- Top plate of a small tracked teaching robot; everything else hangs from it or stands on it. 2,000 a year.
- Datum: centre line, midway between the axles; x to the left, y to the rear, in mm.
- Two side walls, outsides at x = ±39.5, fix below with M3 at (±22, -62), (±22, 12) and (±22, 60).
- A battery slides over the top between y = -68.5 and -7.5, so nothing may stand up there except its 90 x 40 seat plate, centred at (-4.5, -38).
- M3 posts: lidar at (0, -73.5) and (±18, 1); controller at x = -35.5 and 22.5, y = 30.9 and 79.9.
- Motor leads pass down at (0, 41) through an oval grommet for a 36 x 10 hole.
- Tracks run 2.4 below the underside, from x = ±48.8 outward, and turn down round their wheels beyond y = ±57.
- A camera or floor sensor bolts to the front with M3 screws; other add-ons weigh up to 0.5 kg.
- Reach: no further than y = -110 and 90. Indoors, rough handling.

One piece of 2 mm 5052-H32, laser-cut and folded once, carries all the mounts without a joint. The alloy bends at a 2 mm inside radius. With 5 N at the edge, 21 mm outside a wall, a strip 20 mm wide sees 105 N mm / 13.3 mm³ = 8 MPa. The side slots at x = ±43 are 21 mm long and cut through such a strip. If the 7 mm between two of them takes the load alone, it sees 5 N x 17.5 mm / 4.7 mm³ = 19 MPa, and the alloy yields at 130 MPa or more.

The front folds down 45° over 31 mm. This gives the camera or sensor a sloping face, with slots and a pair of holes 12 mm apart for M3.

Most holes are 3.4 mm and cut with the outline. The front lidar hole ends only 1.1 mm from the start of the bend and would be pulled out of round, so it is drilled after folding. So are the two 3 mm holes at y = -72.5, 2.3 mm from the bend, and the two at y = -62, which seat flush studs: a screw head there would stop the battery.

The plate is 121 mm wide. Spare holes and four slots along its sides take the add-ons, where the battery's path and the controller allow. Those beyond x = ±48.8 have the track 2.4 mm below, too close for a nut, except the pair at (±53, 78): there the track has turned down round its wheel and leaves 11 mm.

The model, in build123d:

```python
"""Deck."""

import math
from build123d import *

LENGTH = 183.33
SIDES = (1, -1)  # left, right
M3 = 3
M3_CLEAR = 3.4
SHEET, BEND_R, BEND_K = 2, 2, 0.38
DECK_W, DECK_CORNER = 121, 2
NOSE_Y, NOSE_ANGLE, NOSE_L = -78, 45, 31
NOSE_KINK, NOSE_TIP_X, NOSE_NOTCH = (51.5, 22), 35, (12.75, 25.5)
NOSE_SLOT_X, NOSE_SLOT_L, NOSE_SLOT_W, BEND_SLOT_W = 25, 18.5, 3.4, 4.4
NOSE_SLOT_AT, NOSE_EYE_AT, NOSE_EYE_L, NOSE_HOLE = 8.5, 20, 5, (6, 15.5)
DECK_REAR = NOSE_Y - NOSE_L * math.cos(math.radians(NOSE_ANGLE)) + LENGTH
DECK_HOLES = [(43.5, -67.5), (51.5, -55), (51.5, -33), (43, -17.5), (43, 19), (53, 28.5), (53, 78), (19, 25)]
WIDE_HOLE_AT, WIDE_HOLE = (43, -8.5), 4.4
SPARE_HOLES = [(8, -63.5), (13.5, -57), (13.5, -49), (13.5, -24), (45, -39)]  # under the battery
DECK_SLOT_X, DECK_SLOT_YS, DECK_SLOT_L = 43, (36.5, 64.5), 21
FRONT_HOLE = (22, -72.5)
LEAD_WINDOW = (36, 10)
LEAD_WINDOW_Y = 41
TAB_SCREW_X = 22
TAB_STUD_Y = -62
TAB_NUT_YS = (12, 60)
LIDAR_Y = -38.5
EARS = [(0, -35), (18, 39.5), (-18, 39.5)]
BOARD = (85, 56)
BOARD_AT = (3.5, DECK_REAR - BOARD[1] / 2)
BOARD_HOLES = [(x, y) for x in (-39, 19) for y in (-24.5, 24.5)]
UP = (Align.CENTER, Align.CENTER, Align.MIN)


def both_sides(points):
    return [(side * x, y) for x, y in points for side in SIDES]


def bend_allowance(angle):
    return math.radians(abs(angle)) * (BEND_R + BEND_K * SHEET)


NOSE_SETBACK = (BEND_R + SHEET) * math.tan(math.radians(NOSE_ANGLE / 2))
NOSE_BEND = NOSE_Y + NOSE_SETBACK
BOARD_POSTS = [(BOARD_AT[0] + x, BOARD_AT[1] + y) for x, y in BOARD_HOLES]
LIDAR_POSTS = [(x, LIDAR_Y + y) for x, y in EARS]
STUD_HOLES = both_sides([(TAB_SCREW_X, TAB_STUD_Y)])
DRILLED_HOLES = [(LIDAR_POSTS[0], M3_CLEAR), *((at, M3) for at in both_sides([FRONT_HOLE]) + STUD_HOLES)]
NUT_HOLES = both_sides([(TAB_SCREW_X, y) for y in TAB_NUT_YS])


def beyond(blank, y, way):
    """What lies of a blank on one side of a line along X."""
    with BuildSketch() as kept:
        add(blank)
        with Locations((0, y + way * LENGTH)):
            Rectangle(2 * LENGTH, 2 * LENGTH, mode=Mode.INTERSECT)
    return kept.sketch


def folded(blank, start, angle, way):
    """A blank with what lies past y = start (toward way) folded up by angle."""
    allowance = bend_allowance(angle)
    axis = Axis((0, start, SHEET + BEND_R if angle > 0 else -BEND_R), (way if angle > 0 else -way, 0, 0))
    flange = beyond(blank, start + way * allowance, way).moved(Pos(0, -way * allowance))
    with BuildPart() as sheet:
        extrude(beyond(blank, start, -way), SHEET, dir=(0, 0, 1))
        revolve(sheet.faces().filter_by(Plane.XZ).filter_by_position(Axis.Y, start - 0.01, start + 0.01), axis, abs(angle))
        add(extrude(flange, SHEET, dir=(0, 0, 1), mode=Mode.PRIVATE).rotate(axis, abs(angle)))
    return sheet.part


def on_nose(x, down):
    """Where a place on the nose lies in the flat blank."""
    return x, NOSE_BEND - bend_allowance(NOSE_ANGLE) - (down - NOSE_SETBACK)


def deck_blank():
    half = [(DECK_W / 2, DECK_REAR), on_nose(DECK_W / 2, NOSE_SETBACK), on_nose(*NOSE_KINK), on_nose(NOSE_TIP_X, NOSE_L), on_nose(NOSE_NOTCH[0], NOSE_L), on_nose(*NOSE_NOTCH)]
    with BuildSketch() as blank:
        Polygon(*half[::-1], *[(-x, y) for x, y in half], align=None)
        fillet([v for v in blank.vertices() if abs(v.Y - half[1][1]) > 1 and abs(v.Y - half[5][1]) > 1], DECK_CORNER)
        with Locations(both_sides([(NOSE_SLOT_X, NOSE_BEND - bend_allowance(NOSE_ANGLE) / 2)])):
            RectangleRounded(NOSE_SLOT_L, BEND_SLOT_W, 1, mode=Mode.SUBTRACT)
        with Locations(both_sides([on_nose(NOSE_SLOT_X, NOSE_SLOT_AT)])):
            SlotOverall(NOSE_SLOT_L, NOSE_SLOT_W, mode=Mode.SUBTRACT)
        with Locations(both_sides([on_nose(NOSE_SLOT_X, NOSE_EYE_AT)])):
            SlotOverall(NOSE_EYE_L, NOSE_SLOT_W, mode=Mode.SUBTRACT)
        with Locations(both_sides([(DECK_SLOT_X, y) for y in DECK_SLOT_YS])):
            SlotOverall(DECK_SLOT_L, M3_CLEAR, rotation=90, mode=Mode.SUBTRACT)
        with Locations((0, LEAD_WINDOW_Y)):
            SlotOverall(*LEAD_WINDOW, mode=Mode.SUBTRACT)
        with Locations(both_sides([on_nose(*NOSE_HOLE), *DECK_HOLES, *SPARE_HOLES]) + NUT_HOLES + BOARD_POSTS + LIDAR_POSTS[1:]):
            Circle(M3_CLEAR / 2, mode=Mode.SUBTRACT)
        with Locations(both_sides([WIDE_HOLE_AT])):
            Circle(WIDE_HOLE / 2, mode=Mode.SUBTRACT)
    return blank.sketch


with BuildPart() as deck:
    add(folded(deck_blank(), NOSE_BEND, -NOSE_ANGLE, -1))
    for at, d in DRILLED_HOLES:  # drilled after the bend: those close to it, and the studs' seats
        with Locations(at):
            Cylinder(d / 2, SHEET, align=UP, mode=Mode.SUBTRACT)

result = deck.part
```
